A cleaning robot empties its dirty tank through its nose into a dock. A pipe must lead the water from under the tank's valve to the outlet.

- Datum: the outlet's centre, on the front face of the steel plate round it.
- That plate has a 44.6 mm hole. Behind it stands a steel panel with an equal hole. The panel's rear face is 12 mm back, with an M5 thread 36 mm to each side of the hole.
- The valve's axis is vertical, 130 mm back. A rubber cuff for a 44 mm pipe joins it, covers 18 mm of the pipe and needs its end 57 mm up.
- The valve's bore is 38 mm.
- A circuit board begins 46 mm below the outlet's centre, so nothing may leak.
- Gravity flow of dirty water with grit.
- Yearly need: 200.

Water with grit should meet no step or sharp corner, so the spout is one smooth elbow with the valve's own 38 mm bore. The 44 mm outside that the cuff asks for leaves a 3 mm wall.

The bend's radius is 34 mm on the centre line. Of the 57 mm height, this leaves 23 mm of straight pipe at the top, and the cuff needs 18.

The front end passes through the panel and the plate with 0.3 mm of play all round and stops 0.3 mm short of the front face, so the water leaves at that face. A 92 × 56 × 6 flange lies on the panel's rear face, with two 5.5 mm holes. It reaches 28 mm down, clear of the board.

With a dry flange, water could creep back from the outlet through the 0.3 mm gap round the pipe, come out between flange and panel, and drip on the board, which begins 18 mm below the flange. So the flange is bedded on the panel in a closed 3 mm bead of silicone sealant round the hole, inside the two screws, and the gap between pipe and plate is filled with the same and wiped flush at the front. The sealant is a neutral-curing one, for the acid that common silicone gives off would attack the steel and the board's copper.

At 200 a year, a mould with a curved core wouldn't pay. Sintered PA12 makes pipe, bend and flange in one piece, with no glued joint above the electronics.

The part in CadQuery (millimetres):

```python
"""Dump spout. An elbow from under the dump valve, through the electrics panel and the fascia to the dock plate.
The origin is the machine's, on the floor under the rear axle, with y to the rear and z up; the brief's datum lies at (0, -942, 501)."""

import cadquery as cq

DOCK_Z = 501
DOCK_Y = -938
DOCK_PLATE = (222, 60, 4)
HOSE_BORE = 38
DUMP_Y = -812
SPOUT_D = 44
SPOUT_R = 34
SPOUT_TOP = 558
SPOUT_FLANGE = (92, 56, 6)
FRAME_FRONT = -935
PANEL_T = 5
CLEAR = {3: 3.4, 4: 4.5, 5: 5.5, 6: 6.6, 8: 9, 10: 11}

length, width, t = SPOUT_FLANGE
mouth_y = DOCK_Y - DOCK_PLATE[2] + 0.3

path = (
    cq.Workplane("YZ")  # sketches in y and z, looking to the left
    .moveTo(mouth_y, DOCK_Z)
    .lineTo(DUMP_Y - SPOUT_R, DOCK_Z)
    .tangentArcPoint((DUMP_Y, DOCK_Z + SPOUT_R), relative=False)
    .lineTo(DUMP_Y, SPOUT_TOP)
    .wire()
)
mouth = (0, mouth_y, DOCK_Z)
tube = cq.Workplane("XZ", origin=mouth).circle(SPOUT_D / 2).sweep(path)
bore = cq.Workplane("XZ", origin=mouth).circle(HOSE_BORE / 2).sweep(path)

# bedded on the panel in silicone sealant
flange = (
    cq.Workplane("XZ", origin=(0, FRAME_FRONT + PANEL_T, DOCK_Z))
    .rect(length, width)
    .extrude(-t)
    .edges("|Y")
    .fillet(14)
    .faces(">Y")
    .workplane()
    .rarray(length - 20, 1, 2, 1)
    .hole(CLEAR[5])
)

result = tube.union(flange).cut(bore)
```
